- Job: carry a palletizing robot's turning arm at working height and leave room beneath for its controller.
- Datum: waist axis at floor level, x to the rear, z up.
- Below: a steel plate, top at z = 32, 945 × 1,094 mm, with M20 threads at (±269, ±420) and (±345, ±344).
- Above: a reducer's 320 mm output face at z = 1,160, with a 200 mm pilot, twelve M16 threads on a 260 mm circle, and a 10 mm dowel on that circle at 15°.
- A loose stop ring, bore 340.6 mm, turns round that seat at z = 1,150. At the same level two stop blocks sit on 25 mm pins at (0, ±332), with M12 screws at ±(0, 288) and ±(±55, 352).
- The controller, 600 mm wide and 542 mm high, slides in from the rear.
- The arm's cables are clamped to a leg by an M8 stud at (−240, 488, 590), and climb through the pilot. An 8 mm pin through the arm's base enters the deck at (−40, 236) to set the arm straight ahead.
- Loads: 15 kN m overturning; 26 kN m twist in a crash.
- 400 a year, in foundry dust.

A tall, stiff stand with large openings suits one hollow casting. Ductile iron is sand cast upright round a single core, which forms the room and all four arches.

- **Legs:** 22 mm walls, spreading from the deck to an 872 × 1,024 mm foot. Just under the deck, at z = 1,080, they thin to 17 mm, and to 15 mm at the corners. The front and rear arches are 630 mm wide at the bottom, which leaves the controller 15 mm a side.
- **Deck:** 47 mm thick under the reducer, once its bolt seat is milled. The overturning moment pulls the worst M16 bolt with 4 × 15 / (12 × 0.26) = 19 kN. The bolts enter from below, on a milled seat.
- **Reducer seat:** a 340 mm boss stands 10 mm above the milled track, so it also guides the stop ring.
- **Dowel:** it stands in a radial slot with 0.03 mm of room across. The pilot alone centres the reducer; the dowel only sets its angle.
- **Feet:** 38 mm thick, with milled bolt seats that a disc cutter reaches from the arches.

The part in build123d (millimetres):

```python
"""Pedestal."""

import math
from collections import namedtuple
from build123d import *

Holes = namedtuple("Holes", "name face points d depth kind through cast", defaults=("drill", False, 0))
Hollow = namedtuple("Hollow", "d flange body spigot circle bolts bolt carrier height pilot out_circle out_bolts out_bolt tube sleeve hub gear_circle gear_screw bearing")


def polar(radius, angle):
    return Vector(radius * math.cos(math.radians(angle)), radius * math.sin(math.radians(angle)))


def ring(diameter, count, start=0, at=(0, 0)):
    return [Vector(at) + polar(diameter / 2, start + 360 * k / count) for k in range(count)]


def corners(x, y):
    return [(x, y), (-x, y), (-x, -y), (x, -y)]


def facing(axis, at):
    """A face square to an axis, as (way out of the metal, its plane). Points on it are (x, y), (x, z) or (y, z), from either side."""
    plane = {"X": Plane.YZ.offset(at), "Y": Plane.XZ.offset(-at), "Z": Plane.XY.offset(at)}[axis[1]]
    return Vector(*(float(axis[0] + "1") * (axis[1] == name) for name in "XYZ")), plane


def mouths(holes, out=0):
    """A place at each hole of a group, z out of the metal."""
    way, plane = holes.face
    return [Location(Plane(plane.from_local_coords(Vector(p)) + way * out, x_dir=plane.x_dir, z_dir=way)) for p in holes.points]


CENTRE = [(0, 0)]
DRAFT = 1.5
SLOPE = math.tan(math.radians(DRAFT))
LEAD_IN = 1
PITCH = {3: 0.5, 4: 0.7, 5: 0.8, 6: 1, 8: 1.25, 10: 1.5, 12: 1.75, 16: 2, 20: 2.5, 24: 3}
CLEAR = {3: 3.4, 4: 4.5, 5: 5.5, 6: 6.6, 8: 9, 10: 11, 12: 13.5, 16: 17.5, 20: 22}
SINK = 2.24  # head of an ISO 10642 screw, in diameters
ON_BASE = (Align.CENTER, Align.CENTER, Align.MIN)
WAIST_REDUCER = Hollow(440, 30, 380, 300, 410, 16, 12, 320, 100, 200, 260, 12, 16, 100, 130, 180, 156, 8, (120, 150, 16))
DOWEL, DOWEL_PLAY, DOWEL_FLOAT, DOWEL_LEAD_IN = (10, 24), 0.03, 2, 0.5  # diameter and length; its room across the slot and along it; chamfer
ZERO_PIN = 8
WAIST_ZERO = (-40, 236)


def zero_hole(axis, level, at, wall=0):
    return Holes("zero pin hole", facing(axis, level), [at], ZERO_PIN, wall or 20, "ream", bool(wall))


def stud_holes(name, axis, level, points, d=8, wall=0):
    """Threads for clamps or buffers, blind or through a wall."""
    return Holes(name + " threads", facing(axis, level), points, d, wall or 16, "tap", bool(wall))


def carrier_slot(reducer, level, turned=0):
    return Holes("dowel slot", facing("+Z", level), [polar(reducer.out_circle / 2, turned + 180 / reducer.out_bolts)], DOWEL[0] + DOWEL_PLAY, DOWEL[1] / 2 + 2, "slot")


def tooling_holes(axis, level, points, depth):
    """The holes by which a casting is screwed to the machine's table."""
    return Holes("tooling holes", facing(axis, level), points, 6.5, depth, through=True)


FLOOR_PLATE = (945, 1094, 32)
PEDESTAL_TOP, PEDESTAL_DECK, PEDESTAL_WALL, FOOT_HEIGHT = 1160, 50, 22, 38
DECK = PEDESTAL_TOP - 10
DECK_BOSS, DECK_TRACK, DECK_PADS = 340, 650, (104, 376)  # machined for the stop ring and the stop blocks: two diameters; half sizes
PEDESTAL_ROWS = [(FLOOR_PLATE[2], 436, 512), (620, 422, 498), (800, 408, 478), (1080, 352, 410), (DECK - 3, 350, 408)]  # height, half depth, half width
ARCH_FRONT, ARCH_SIDE = (315, 215), (240, 160)  # half widths at the foot and under the deck


def on_feet(inset):
    """Two places on each foot, so far from its two free edges."""
    return corners(ARCH_SIDE[0] + inset, 420) + corners(345, ARCH_FRONT[0] + inset)


FOOT_BOLTS = Holes("foot bolts", facing("+Z", FLOOR_PLATE[2] + FOOT_HEIGHT), on_feet(29), CLEAR[20], FOOT_HEIGHT, through=True)  # eight M20
DECK_BOLTS = Holes("carrier bolts", facing("+Z", PEDESTAL_TOP), ring(WAIST_REDUCER.out_circle, WAIST_REDUCER.out_bolts), CLEAR[16], PEDESTAL_DECK, through=True)
SPOT, SPOT_CUTTER = 3, 125
FOOT_SPOTS = Holes("seats of the foot bolts", FOOT_BOLTS.face, on_feet(-14.5), SPOT_CUTTER, SPOT, "recess")
DECK_SPOTS = Holes("seat of the carrier bolts", facing("-Z", PEDESTAL_TOP - PEDESTAL_DECK), CENTRE, 296, SPOT, "recess", cast=WAIST_REDUCER.pilot)
DECK_SLOT = carrier_slot(WAIST_REDUCER, PEDESTAL_TOP)
LEG_CLAMP = stud_holes("clamp", "+X", -ARCH_SIDE[0], [(488, 590)])
STOP_SWING = 52
CRASH_LEVER = 262
STOP_BLOCK, STOP_PIN = (270, 370, 45), (25, 55)  # from and to, off the waist axis; height. Each block carries two crash buffers, and its pin stands where their axes meet
BLOCK_TOP = facing("+Z", STOP_BLOCK[2])
BLOCK_PIN = Holes("stop pin", BLOCK_TOP, [(0, round(CRASH_LEVER / math.sin(math.radians(STOP_SWING))))], STOP_PIN[0], STOP_BLOCK[2], "ream", True)
BLOCK_BOLTS = Holes("deck bolts", BLOCK_TOP, [(0, 288), (-55, 352), (55, 352)], CLEAR[12], STOP_BLOCK[2], through=True)
DECK_STOPS = Holes("stop pins", facing("+Z", DECK), [Vector(p) * sign for sign in (1, -1) for p in BLOCK_PIN.points], STOP_PIN[0], 28, "ream")
DECK_BLOCKS = Holes("stop block bolts", DECK_STOPS.face, [Vector(p) * sign for sign in (1, -1) for p in BLOCK_BOLTS.points], 12, 22, "tap")
PEDESTAL_HOLES = [Holes("reducer pilot", DECK_BOLTS.face, CENTRE, WAIST_REDUCER.pilot, PEDESTAL_DECK, "bore", True, WAIST_REDUCER.pilot - 10), DECK_BOLTS, DECK_SPOTS, FOOT_BOLTS, FOOT_SPOTS,
                  DECK_STOPS, DECK_BLOCKS, LEG_CLAMP, zero_hole("+Z", DECK, WAIST_ZERO), tooling_holes("+Z", PEDESTAL_ROWS[-1][0], corners(300, 215) + corners(165, 345), PEDESTAL_DECK - 10)]


def post(d, z0, z1, points=CENTRE, mode=Mode.ADD):
    """Cylinders along z."""
    with Locations(Pos(0, 0, min(z0, z1))), Locations(*points):
        Cylinder(d / 2, abs(z1 - z0), align=ON_BASE, mode=mode)


def boss(at, radius, top, root=0, mode=Mode.ADD):
    """A drafted boss, or a pocket, that has its radius at the top and widens toward the root."""
    height = abs(top - root)
    with Locations(Plane((Vector(at).X, Vector(at).Y, root), x_dir=(1, 0, 0), z_dir=(0, 0, top - root))):
        Cone(radius + SLOPE * height, radius, height, align=ON_BASE, mode=mode)


def drill(*groups):
    """Cuts groups of holes. A blind thread has three pitches of tap drill under it, and a bore its lead-in."""
    tools = []
    for holes in groups:
        r, depth = holes.d / 2, holes.depth + 2 * holes.through
        steps = [(r, 0), (r, -depth)]
        if holes.kind == "tap" and not holes.through:
            pitch = PITCH[holes.d]
            steps += [(r - pitch / 2, -depth), (r - pitch / 2, -depth - 3 * pitch)]
        elif holes.kind == "bore":
            steps[:1] = [(r + LEAD_IN, 0), (r, -LEAD_IN)]
        elif holes.kind == "sink":
            steps = [(SINK * r, 0), (CLEAR[holes.d] / 2, CLEAR[holes.d] / 2 - SINK * r), (CLEAR[holes.d] / 2, -depth)]
        tool = Solid.revolve(Plane.XZ * Face(Wire.make_polygon([(0, steps[0][1]), *steps, (0, steps[-1][1])])), 360, Axis.Z)
        tools += [mouth * tool for mouth in mouths(holes)]
    if tools:
        add(tools, mode=Mode.SUBTRACT)


def dowel_slot(slot):
    """The room of a slot that points to the z axis, with its lead-in."""
    mouth = Plane(mouths(slot)[0].position, x_dir=slot.points[0], z_dir=-slot.face[0])
    with BuildPart() as part:
        with BuildSketch(mouth):
            SlotCenterToCenter(DOWEL_FLOAT, slot.d + 2 * DOWEL_LEAD_IN)
        extrude(amount=DOWEL_LEAD_IN, both=True)
        chamfer(part.edges().group_by(Axis.Z)[0], DOWEL_LEAD_IN)
        extrude(part.faces().sort_by(Axis.Z)[0], slot.depth - DOWEL_LEAD_IN)
    return part.part


def outline(points, radius=0):
    """A polygon with round corners."""
    points = [Vector(p) for p in points]
    clockwise = sum(a.cross(b).Z for a, b in zip(points, points[1:] + points[:1])) < 0
    with BuildSketch() as sketch:
        Polygon(*(points[::-1] if clockwise else points), align=None)
        if radius:
            fillet(sketch.vertices(), radius)
    return sketch.sketch


def drafted(sketch, root, top, edge=0):
    """A sketch drawn from root to top with draft, its top edge rounded."""
    with BuildPart() as part:
        extrude(sketch, abs(top - root), taper=DRAFT)
        if edge:
            fillet(part.edges().group_by(Axis.Z)[-1], edge)
    return Pos(0, 0, root) * (part.part if top > root else part.part.mirror(Plane.XY))


def pedestal_loft(rows, inset=0):
    cut = 75 - 0.6 * inset
    plans = [[(sx * (x - inset - a), sy * (y - inset - b), z) for sx, sy in corners(1, 1) for a, b in ((0, cut), (cut, 0))[::sx * sy]] for z, x, y in rows]
    return Solid.make_loft([Wire.make_polygon(plan) for plan in plans], ruled=True)


def pedestal_body(stock=0):
    with BuildPart() as part:
        add(pedestal_loft([(FLOOR_PLATE[2] - stock, *(half + SLOPE * stock for half in PEDESTAL_ROWS[0][1:])), *PEDESTAL_ROWS[1:]]))
        boss((0, 0), DECK_TRACK / 2, DECK + stock, DECK - 10)
        add(drafted(outline(corners(*DECK_PADS), 10), DECK - 10, DECK + stock))
        if stock:
            boss((0, 0), DECK_BOSS / 2 + stock, PEDESTAL_TOP + stock, DECK)
        else:
            post(DECK_BOSS, DECK, PEDESTAL_TOP)
            chamfer(part.edges().group_by(Axis.Z)[-1], LEAD_IN)
    return part.part


def pedestal_room():
    """The room between the four legs, and the arches."""
    deck, sole = PEDESTAL_TOP - PEDESTAL_DECK, FLOOR_PLATE[2] + FOOT_HEIGHT
    with BuildPart() as part:
        add(pedestal_loft([(sole, *PEDESTAL_ROWS[0][1:]), *PEDESTAL_ROWS[1:3], (deck, *PEDESTAL_ROWS[4][1:])], PEDESTAL_WALL))
        for plane, (foot, head) in ((Plane.YZ, ARCH_FRONT), (Plane.XZ, ARCH_SIDE)):
            arch = [(foot, -60), (foot, 720), (foot - 30, 900), (head, deck - 25)]
            extrude(plane * outline(arch + [(-a, z) for a, z in arch[::-1]], 50), 560, both=True)
    return part.part


with BuildPart() as part:
    add(pedestal_body())
    add(pedestal_room(), mode=Mode.SUBTRACT)
    drill(*PEDESTAL_HOLES)
    add(dowel_slot(DECK_SLOT), mode=Mode.SUBTRACT)

result = part.part
```
